A breaker truck needs one upright slide that stops it being racked while closed, and being closed between positions. Coordinates are (y rearward, z up) in mm. It runs in two slots, 8.5 × 28.5 mm, centred on y 52 at z 50 and 128. Down, it must sit in a 30 mm wide notch, also centred on y 52, in a bar with its top at z 32 and the notch's floor at 24.5. An 8 mm pin at (50.5, 28.75) moves 9.5 mm rearward to lift it out; an operator may push that pin with 200 N. On a closed breaker a crank tip, 11 mm in radius, stands at (100.4, 161.3), dipping briefly to 159.4, and must stop the lift. Lifted, the slide must block a paddle whose lower edge, at (34, 180), swings forward. It also carries a 6 mm grooved switch pin at (46, 141). Quantity: 1,500 a year.

All these jobs lie in one plane, so a single flat piece does them: 8 mm S355, laser-cut and zinc-plated. It drops by its own weight.

The foot is 28 mm wide and straddles the pin. A 33° ramp turns the pin's 9.5 mm into 5.8 mm of lift, which raises the foot from z 26.75 to about 32.6, just above the bar.

An arm reaches back under the crank, with its top at z 148.1. That clears the crank's lowest dip by 0.3 mm. With the breaker closed it allows only 2.2 mm of lift, so the foot stays 3 mm deep in the notch. A push of 200 N then lifts with about 310 N, which bends the 14 mm deep arm at some 40 MPa.

A finger in front rises to z 178, below the paddle. Riding on the bar, the slide is 5.25 mm higher and overlaps the paddle by over 3 mm. A plain drilled hole takes the switch pin, which holds by its grooves.

CAD program (CadQuery, mm):

```python
"""Interlock slide. Down, its foot straddles an interlock pin and bolts the carriage to the guide bar; lifted, its finger blocks the closing paddle.

Its arm can't rise under the drive crank of a closed breaker.
Drawn flat: x is the brief's y, y is its z, and the thickness runs along z."""

import math
import cadquery as cq


def polar(centre, radius, angle):
    return (centre[0] + radius * math.cos(math.radians(angle)), centre[1] + radius * math.sin(math.radians(angle)))


SLOT_PLAY = 0.25
RACK_TRAVEL = 200
BAR_T = 8
BAR_TOP = 32
NOTCH_Y, NOTCH_W, NOTCH_DEPTH = 52, 30, 7.5
NOTCH_YS = (NOTCH_Y, NOTCH_Y + RACK_TRAVEL)  # test, service
LOCK_LIFT = 6
LOCK_RAMP = 33
LOCK_PIN_D = 8
LOCK_PINS = [(y - 1.5, BAR_TOP - NOTCH_DEPTH + SLOT_PLAY + LOCK_PIN_D / 2) for y in NOTCH_YS]
STRIKER_D = 6
MAIN = (138, 175)
TIP_R = 11
MAIN_STOP = 43
DRIVE_CRANK, DRIVE_ANGLE = 40, 160
LATCH = (30, 225)
LATCH_FLAT = 4
PADDLE_Y = LATCH[0] + LATCH_FLAT
SLIDE_W = NOTCH_W - 2
SLIDE_ARM = polar(MAIN, DRIVE_CRANK, DRIVE_ANGLE + MAIN_STOP)[1] - TIP_R - 0.3
SLIDE_STRIKER = (46, SLIDE_ARM - 7)

(pin, height), r = LOCK_PINS[0], LOCK_PIN_D / 2
y0, y1, roof = NOTCH_Y - SLIDE_W / 2, NOTCH_Y + SLIDE_W / 2, height + r
foot, ramp = roof - LOCK_LIFT, pin + SLOT_PLAY + r * math.tan(math.radians(LOCK_RAMP / 2))
arch = [(pin - r - 0.5, foot, 1), (pin - r - 0.5, roof, 2), (ramp, roof, 2), (ramp + LOCK_LIFT / math.tan(math.radians(LOCK_RAMP)), foot)]
arm = SLIDE_ARM

# a third number rounds that corner
corners = [
    (y0, foot, 0.5), *arch, (y1, foot, 0.5),
    (y1, arm - 14, 2), (106, arm - 14, 2), (106, arm, 2),
    (PADDLE_Y - 0.5, arm, 4), (PADDLE_Y - 0.5, 178, 1),
    (21, 178, 2), (21, arm - 14, 2), (y0, arm - 14, 2),
]

result = (
    cq.Workplane("XY")
    .polyline([c[:2] for c in corners]).close()
    .moveTo(*SLIDE_STRIKER).circle(STRIKER_D / 2)
    .extrude(BAR_T)
)
for c in corners:
    if len(c) == 3:
        corner = cq.selectors.NearestToPointSelector((c[0], c[1], BAR_T / 2))
        result = result.edges("|Z").edges(corner).fillet(c[2])
```
